The welded frame of a large printing table has pairs of parallel main rails, 100 mm high, with a clear distance of 1,120 mm between them. Cross rails tie each pair together and support the table's plate between them.

- Seven per table, 350 a year.
- Their tops must be level with the main rails, so that the plate rests on both.
- Worst load: 1,500 N from a printed part, all on the middle of one rail.
- It should bend by less than 0.3 mm under that load.
- The ends are welded to the flat sides of the main rails, which are 88 mm high between rounded corners of 6 mm radius. The frame is painted afterwards and stands indoors.

This is a short beam with square ends, so box section sawn to 1,120 mm does the job without further work. I choose 50 × 100 × 3 mm in S235, standing upright. At 100 mm high it is flush with the main rails at top and bottom. Only its two upright walls are welded, along the 88 mm where they meet the flat; the top and bottom walls face the rounded corners. A bead at the top would stand in the plate's way, and none is needed at the bottom: the upright seams carry only 750 N at each end.

With sharp corners its second moment would be (50 × 100³ − 44 × 94³) / 12 = 1.12e6 mm⁴; the rounded ones leave 1.06e6 mm⁴. The load at the middle bends it by 1,500 × 1,120³ / (48 × 210,000 × 1.06e6) = 0.20 mm, with a stress of 20 MPa. Lying flat, the same section would bend by about 0.58 mm.

The closed section also resists twisting, which keeps the frame flat while it is welded.

The model, in build123d:

```python
"""Cross rail."""

import math
from build123d import *

CUT = Mode.SUBTRACT


def fore(x, y=0, z=0):
    return Plane((x, y, z), (0, 1, 0), (1, 0, 0))


TABLE_WING = 1220
TABLE_RAIL = (50, 100, 3)


def pad(sketch, plane, z0, z1, mode=Mode.ADD, taper=0):
    extrude(plane.offset(z0) * sketch, abs(z1 - z0), dir=plane.z_dir * math.copysign(1, z1 - z0), taper=taper, mode=mode)


def box_section(width, height, wall):
    with BuildSketch() as s:
        RectangleRounded(width, height, 2 * wall)
        RectangleRounded(width - 2 * wall, height - 2 * wall, wall, mode=CUT)
    return s.sketch


length = TABLE_WING - 2 * TABLE_RAIL[0]

with BuildPart() as p:
    pad(box_section(*TABLE_RAIL), fore(0), 0, length)

result = p.part
```
